The rotor of a servo motor carries two rows of six arc magnets, glued on a steel core. The stator has nine teeth, and the shaft must turn without noticeable cogging at low speed. Design the sheet from which the core is stacked.

- Shaft: 15.04 mm knurled seat with one keyway, 2.45 mm wide, its floor 6.6 mm from the axis. It runs past both rows.
- Magnets: inner radius 12.13 mm, 50° wide, about 2.2 mm thick, 21.8 mm long. All have to stand at the right angle while the glue cures.
- Each row's part of the core is 22 mm high and is pressed on as one piece.
- Top speed 8,000 rpm, peak torque 4.2 Nm.
- 2.5 million sheets a year.

Nine teeth pass each magnet 1,200 times a second at full speed, and the ripple would heat a solid core. So it is stacked from 0.35 mm M270-35A, stamped and interlocked in the die.

Six poles and nine teeth cog every 360 / 18 = 20°. If the rows stand 10° apart, one pulls while the other pushes. The shaft has a single keyway for both, so I turn the pole pattern 5° against the tab. One pack goes on as it is and the other turned over, which gives the 10° from a single die.

The outside is 24.2 mm, which leaves 0.03 mm for glue. Between the magnets stand six ribs, 1.9 mm wide and 0.6 mm high, with 0.1 mm to spare each side: they space the magnets during gluing.

The tab is 2.4 mm wide and clears the keyway's floor by 0.1 mm. Three 1.4 mm interlocks sit under the middles of poles, where the least flux runs round the core. The last sheet of each pack is pierced there instead (`last` in the program), so that the pack parts from the next one in the die and no 0.2 mm pegs stand out of its end.

CAD program (build123d, mm):

```python
"""Rotor lamination."""

import math
from build123d import *

TEETH = 9
SHEET_T = 0.35
INTERLOCK_D, INTERLOCK_H, INTERLOCK_GRIP = 1.4, 0.2, 0.02  # half-sheared pegs, by which the die locks each sheet to the next
PUNCH_R = 0.3
CORE_BORE = 15
CORE_KEY_W, CORE_KEY_Y = 2.4, 6.7  # a tab in the core's bore
POLES, MAGNET_ROWS = 6, 2
SKEW = 360 / math.lcm(POLES, TEETH) / MAGNET_ROWS  # half a cogging period: the poles stand half of it off the tab, and the rear pack is turned over
CORE_D = 24.2
CORE_INTERLOCK_R = 9.8
CORE_RIB_W, CORE_RIB_H = 1.9, 0.6
UP = (Align.CENTER, Align.CENTER, Align.MIN)


def polar(radius, degrees):
    return radius * math.cos(math.radians(degrees)), radius * math.sin(math.radians(degrees))


CORE_INTERLOCKS = [polar(CORE_INTERLOCK_R, 120 * k - SKEW / 2) for k in range(3)]


def core_outline():
    """The rotor's core, with a rib between each two magnets."""
    with BuildSketch() as core:
        Circle(CORE_D / 2)
        with PolarLocations(CORE_D / 2 - 1, POLES, 180 / POLES - SKEW / 2):
            RectangleRounded(2 * (CORE_RIB_H + 1), CORE_RIB_W, PUNCH_R)
    return core.sketch


def core_bore():
    """The bore, with the tab that clocks the pack on the shaft."""
    with BuildSketch() as bore:
        Circle(CORE_BORE / 2)
        with Locations((0, CORE_KEY_Y)):
            RectangleRounded(CORE_KEY_W, CORE_KEY_W, PUNCH_R, align=(Align.CENTER, Align.MIN), mode=Mode.SUBTRACT)
    return bore.sketch


def core_face():
    with BuildSketch() as face:
        add(core_outline())
        add(core_bore(), mode=Mode.SUBTRACT)
    return face.sketch


face = core_face()
interlocks = CORE_INTERLOCKS
last = False

with BuildPart() as sheet:
    extrude(face, amount=SHEET_T, dir=(0, 0, 1))
    with Locations(*interlocks):
        if not last:
            Cylinder((INTERLOCK_D + INTERLOCK_GRIP) / 2, SHEET_T + INTERLOCK_H, align=UP)
        Cylinder(INTERLOCK_D / 2, SHEET_T if last else INTERLOCK_H, align=UP, mode=Mode.SUBTRACT)

result = sheet.part
```
